An encoder chip on a circuit board reads the angle of a motor shaft from a magnet on the shaft's end. This part holds the magnet, and clamps the brake's hub as well.

- Zero: the hub's outer face, 12 mm across; distances run toward the board.
- Shaft end: at −0.2 mm, with an M4 thread 8.5 mm deep.
- Brake body: surrounds the part up to 16 mm, with a 14 mm bore.
- Board: at 23.5 mm. The magnet, 6 mm across and 2.5 mm thick, must face it at 2.5 mm.
- The steel shaft and brake must not draw off the magnet's field.
- 2,000 rpm, both ways; it must not work loose.
- It has to be tightened with the brake in place. 300 a year.

Aluminium does not carry the field away, and it keeps the magnet 18.5 mm from the brake hub. The brake's body is nearer: its steel ends 2.5 mm behind the magnet and 4 mm outside its edge, which is 4.7 mm away. It can draw off some of the field; how much must be measured at the chip, with the brake in place, before the 300 are made. 7075-T6 is chosen because the M4 stud is cut from the same piece. It is turned from bar; the magnet's seat is drilled and the hexagon milled.

The body is 11 mm across: its shoulder covers most of the hub's face and still clears the brake's bore by 1.5 mm. It is 21 mm long, which puts the magnet 2.5 mm from the board. The seat is 6.1 mm wide and 2.5 mm deep with a flat floor, so the glued magnet ends flush.

A spanner can only reach what stands out of the brake, so the last 5 mm, from 16 to 21 mm, are a hexagon of 9 mm. The stud is 7.5 mm long, with a relief at its root that lets the shoulder seat fully. Thread locker secures it.

The model, in build123d:

```python
"""Magnet holder. The solid's z = 0 is the hub's face, but z runs into the shaft, so the magnet's face lies at z = -21.

The levels below run the same way, with the hub's face at -24.
"""

from math import radians, tan
from typing import NamedTuple
from build123d import *

PITCH = {2.5: 0.45, 3: 0.5, 4: 0.7, 5: 0.8}  # ISO 261 coarse threads
DRILL_POINT = 140
REAM_STOCK, REAM_RUN = 0.2, 1.0  # a reamed hole is drilled this much smaller and deeper
EDGE, LEAD_IN = 0.3, 0.5  # chamfers of the turned blank: EDGE on the body, LEAD_IN on the stud's end


class Round(NamedTuple):
    """A turned body: corners (diameter, level[, chamfer]) in rising order; its own origin lies at level base."""
    base: float
    outside: list
    inside: list = []


class Groove(NamedTuple):
    d: float  # at its floor
    mouth: float  # the diameter that it is cut from
    low: float
    high: float


class Holes(NamedTuple):
    """Equal holes from a face at this level, drilled along way (-1 down, 1 up)."""
    at: list
    level: float
    way: int
    d: float
    depth: float
    kind: str = "plain"  # plain, tapped or reamed
    blind: bool = False
    bore: tuple = ()  # counterbore: diameter, depth
    sink: float = 0  # countersink, 90 degrees
    point: float = DRILL_POINT

    @property
    def drill_d(self):
        return {"plain": self.d, "tapped": self.d - PITCH.get(self.d, 0), "reamed": round(self.d - REAM_STOCK, 1)}[self.kind]

    @property
    def drill_depth(self):
        return self.depth + self.blind * {"plain": 0, "tapped": 2 * PITCH.get(self.d, 0), "reamed": REAM_RUN}[self.kind]

    @property
    def tip(self):
        return self.drill_d / 2 / tan(radians(self.point / 2))


LEG_OUT = 47
BRAKE_HUB_END = -24
PAD_T = 0.5
TRAVEL_BOARD_BACK = -LEG_OUT - PAD_T
MAGNET, MAGNET_GAP, HOLDER_D, HOLDER_FLATS, HOLDER_THREAD = (6, 2.5), 2.5, 11, 9, 4  # an aluminium holder keeps the encoder's magnet away from the steel
HOLDER_END, STUD_END = TRAVEL_BOARD_BACK + MAGNET_GAP, BRAKE_HUB_END + 7.5
HOLDER = Round(BRAKE_HUB_END, [(HOLDER_D, HOLDER_END, EDGE), (HOLDER_D, BRAKE_HUB_END, EDGE), (HOLDER_THREAD, BRAKE_HUB_END), (HOLDER_THREAD, STUD_END, LEAD_IN)])
HOLDER_RELIEF, HOLDER_FLATS_END = Groove(HOLDER_THREAD - 1, HOLDER_THREAD, BRAKE_HUB_END, BRAKE_HUB_END + 1.6), HOLDER_END + 5
MAGNET_SEAT = Holes([(0, 0)], HOLDER_END, 1, MAGNET[0] + 0.1, MAGNET[1], blind=True, point=180)


def contour(body):
    """The outside and the inside of a turned body as (radius, z) about its own origin, with the chamfers drawn."""
    inside = body.inside or [(0, body.outside[0][1]), (0, body.outside[-1][1])]
    loop = [(Vector(p[0] / 2, p[1] - body.base), p[2] if len(p) > 2 else 0) for p in body.outside + inside[::-1]]
    corners = []
    for k, (here, size) in enumerate(loop):
        ends = [here + (loop[n % len(loop)][0] - here).normalized() * size for n in (k - 1, k + 1)] if size else [here]
        corners.append([(p.X, p.Y) for p in ends])
    count = len(body.outside)
    return sum(corners[:count], []), sum(corners[count:], [])[::-1]


def half_section(points):
    with BuildSketch(Plane.XZ) as sketch:
        with BuildLine():
            Polyline(*points, close=True)
        make_face()
    return sketch.sketch


def section(body):
    outside, inside = contour(body)
    return half_section(outside + inside[::-1])


def cut_groove(groove, base):
    past = groove.mouth + (0.1 if groove.mouth > groove.d else -0.1)
    corners = [(groove.d, groove.low), (past, groove.low), (past, groove.high), (groove.d, groove.high)]
    revolve(half_section([(d / 2, level - base) for d, level in corners]), Axis.Z, mode=Mode.SUBTRACT)


def hole_solid(h):
    """One hole, with its mouth at the origin and its depth along +z."""
    r = h.d / 2
    points = [(0, 0)]
    if h.bore:
        points += [(h.bore[0] / 2, 0), (h.bore[0] / 2, h.bore[1]), (r, h.bore[1])]
    elif h.sink:
        points += [(h.sink / 2, 0), (r, h.sink / 2 - r)]
    else:
        points += [(r, 0)]
    points += [(r, h.depth)]
    if h.drill_depth > h.depth:
        points += [(h.drill_d / 2, h.depth), (h.drill_d / 2, h.drill_depth)]
    with BuildPart() as hole:
        revolve(half_section(points + [(0, h.drill_depth + h.blind * round(h.tip, 6))]), Axis.Z)
    return hole.part


def drill(holes, base, plane=Plane.XY):
    for h in holes.values():
        one = hole_solid(h)
        add([plane.location * Location((x, y, h.level - base), (0 if h.way > 0 else 180, 0, 0)) * one for x, y in h.at], mode=Mode.SUBTRACT)


def raised(sketch, z):
    return Location((0, 0, z)) * sketch


def pocket(sketch, low, high, base):
    extrude(raised(sketch, low - base), high - low, dir=(0, 0, 1), mode=Mode.SUBTRACT)


def holder_hexagon():
    with BuildSketch() as sketch:
        RegularPolygon(HOLDER_FLATS / 2, 6, major_radius=False)
    return sketch.sketch


with BuildPart() as part:
    revolve(section(HOLDER), Axis.Z)
    cut_groove(HOLDER_RELIEF, HOLDER.base)
    with BuildSketch() as waste:
        Circle(HOLDER_D)
        add(holder_hexagon(), mode=Mode.SUBTRACT)
    pocket(waste.sketch, HOLDER_END, HOLDER_FLATS_END, HOLDER.base)
    drill({"magnet seat": MAGNET_SEAT}, HOLDER.base)

result = part.part
```
